- Carries a drone's satellite receiver and compass above the body, away from the magnetic field of the power board. The compass should be at least 95 mm above that board.
- Datum: a level seat on the plastic lid, 28 mm across and 74 mm above the board.
- The seat has an 11 mm hole for the receiver's lead and plug, and three 3.2 mm holes on an 8.25 mm radius, one pointing to the rear. Screws come from below.
- A sponge ring, 21 mm inside, 27 mm outside and 2 mm thick, must be squeezed to 1.3 mm under the foot.
- The receiver is 48 mm across and is stuck on top.
- A round cap, 70 mm inside, covers it and is screwed on from below, at three points on a 29 mm radius.
- Outdoors, in spray; light loads only.
- 200 a year.

Foot, stalk and dish make one piece in sintered PA12. It is not magnetic, and 200 a year do not call for a mould. White paint finishes it.

The dish's top is 34.5 mm above the seat, which puts the receiver about 109 mm above the board. The dish is 69 mm across, leaving 0.5 mm all round inside the cap, and 2.5 mm thick.

The stalk is 22 mm outside with an 11 mm bore for the plug. That leaves a 5.5 mm wall, and the three tapping-screw pilots run up its middle, 9 mm deep.

The foot widens to 27 mm. Its inner ring stands directly on the lid, while a 1.3 mm step outside it sets the squeeze on the sponge, however hard the screws are pulled. Three 3.2 mm holes in the dish pass the cap's screws. A 3 mm radius eases the corner between stalk and dish.

CAD program (OpenSCAD, mm):

```openscad
// Mast.

$fn = 96;

TAPPING_PILOT = 2.3;  // for ST2.9 screws
MAST_Z = 398;
MAST_D = 22;
MAST_FOOT_D = 27;
MAST_BORE = 11;
MAST_SCREW_R = 8.25;
MAST_SEAL = [21, 2, 1.3];  // a sponge ring under the foot: bore, free and squeezed thickness
CAP_Z = 430;
DISH_D = 69;
DISH_T = 2.5;
CAP_SCREW_R = 29;

top = CAP_Z - MAST_Z;
rebate = MAST_SEAL[0] / 2;
lift = MAST_SEAL[2];
eps = 0.01;

module ring_of(r, count, start = 0) {
    for (k = [0 : count - 1])
        rotate([0, 0, start + 360 * k / count])
            translate([r, 0, 0])
                children();
}

module half() {
    difference() {
        // round the inner corners at both ends of the tube
        offset(r = -3) offset(delta = 3)
            polygon([
                [MAST_BORE / 2, 0],
                [MAST_FOOT_D / 2, 0],
                [MAST_FOOT_D / 2, lift + 1],
                [MAST_D / 2, 5],
                [MAST_D / 2, top],
                [DISH_D / 2, top],
                [DISH_D / 2, top + DISH_T],
                [MAST_BORE / 2, top + DISH_T]
            ]);
        // the seal's rebate keeps its sharp corner
        translate([rebate, -1])
            square([MAST_FOOT_D / 2 - rebate + 1, lift + 1]);
    }
}

module mast() {
    difference() {
        rotate_extrude() half();
        ring_of(MAST_SCREW_R, 3, 90)
            translate([0, 0, -eps])
                cylinder(d = TAPPING_PILOT, h = 9 + eps);
        ring_of(CAP_SCREW_R, 3, 90)
            translate([0, 0, top])
                cylinder(r = 1.6, h = 10, center = true);
    }
}

mast();
```
